Inside a scrubber's polyethylene dirty-water tank, air and water from the floor must arrive well above the water. Design the upright pipe that brings them in.

Heights are from the outside of the tank's floor, which is 8 mm thick. The ceiling is at 494 mm and the full level at 156 mm. On top of the pipe goes a bought polyethylene return bend, 40 x 2.3 mm, which rises 55 mm above the joint. A debris basket on its other leg hangs to 140 mm below the joint and must stay out of the water. Below the floor, a hose cuff for 38 to 40 mm pipe is pushed on 35 mm. The joint in the floor must hold water for good. A blocked hose can draw 10 kPa of vacuum. 800 a year.

Tank and bend are polyethylene, so an HDPE pipe can be welded to both, and the floor joint needs no seal that could age. Commercial 40 x 2.3 mm pipe matches the bend's wall for a butt weld and fits the hose cuff. It only has to be sawn square, 473 mm long.

It starts 45 mm below the floor: 35 mm for the cuff and 10 mm for the weld. It ends at 428 mm. The bend then reaches 483 mm, 11 mm under the ceiling, and the basket's bottom hangs at 288 mm, 132 mm above the full level, which leaves room for foam.

Vacuum is no danger to the round wall. Even with a long-term stiffness of 200 MPa it would buckle only at about 100 kPa, ten times what a blocked hose draws.

The part in CadQuery (millimetres):

```python
"""Standpipe. Here z is measured from the ground; the outside of the tank's floor is at z = 572."""

import cadquery as cq

STANDPIPE_D = 40
PIPE_WALL = 2.3
STANDPIPE_FOOT = 527
STANDPIPE_TOP = 1000

result = (
    cq.Workplane("XY", origin=(0, 0, STANDPIPE_FOOT))
    .circle(STANDPIPE_D / 2)
    .circle(STANDPIPE_D / 2 - PIPE_WALL)
    .extrude(STANDPIPE_TOP - STANDPIPE_FOOT)
)
```
